Two of the four guide rollers under a linear carriage must be adjustable sideways by at least 0.5 mm either way, set from above and then locked by the roller's own M5 screw, which comes from below. The bush for this sits in a 9 mm hole through a 4 mm wall. Above the wall is a recess 18 mm wide and 6 mm deep, covered in use by a tooling plate; below it a hardened spacer presses against the wall, and the screw's tip reaches 9 mm above the wall's lower face. The roller carries up to 115 N along its axis. We need 2,000 a year.

Turning an off-centre thread moves the roller. With the M5 thread 0.75 mm off the bush's axis, the roller shifts 0.75 mm either way, half as much again as asked.

The shank is 8.96 mm in the 9 mm hole, which turns freely with 0.04 mm of play until it is clamped. Its thinnest wall beside the thread is 1.2 mm. It is 3.7 mm long, 0.3 mm less than the wall, so the screw clamps the wall between the spacer and the bush's flange and locks the setting by friction.

The flange is 17 mm across and 5 mm thick, and stays 1 mm below the tooling plate. With the shank it gives the screw 8.7 mm of thread. Two 2.5 mm holes, 12 mm apart, take a pin spanner from above. Stainless 303 turns well and needs no plating, which would eat into the fit.

The part in CadQuery (millimetres):

```python
"""Eccentric bush, the way up it is fitted. z = 0 is the flange's underside, on the wall's upper face, 4 mm above its lower face."""

import cadquery as cq

SIDES = (-1, 1)
EDGE = 0.5  # chamfer on outer edges and lead-ins
CLAMP_WAY_Z = 51.8  # heights in the whole module: ROLLER_ROOF is the wall's lower face, RECESS_Z its upper face
ROLLER_ROOF = CLAMP_WAY_Z + 0.2
RECESS_Z = 56
BUSH_D, BUSH_T, PIN_HOLE, PIN_SPAN, PIN_DEPTH = 17, 5, 2.5, 12, 3
BUSH_BORE, BUSH_SHANK, BUSH_PLAY, THROW = 9, RECESS_Z - ROLLER_ROOF - 0.3, 0.04, 0.75

bush = (
    cq.Workplane("XY")
    .circle(BUSH_D / 2)
    .extrude(BUSH_T)
    .faces("<Z")
    .workplane()
    .circle((BUSH_BORE - BUSH_PLAY) / 2)
    .extrude(BUSH_SHANK)
    .faces("<Z or >Z")
    .edges()
    .chamfer(EDGE)
    .faces(">Z")
    .workplane(origin=(0, 0, 0))
    .pushPoints([(-THROW, 0)])
    .hole(5)
    .pushPoints([(0, s * PIN_SPAN / 2) for s in SIDES])
    .hole(PIN_HOLE, PIN_DEPTH)
)

result = bush
```
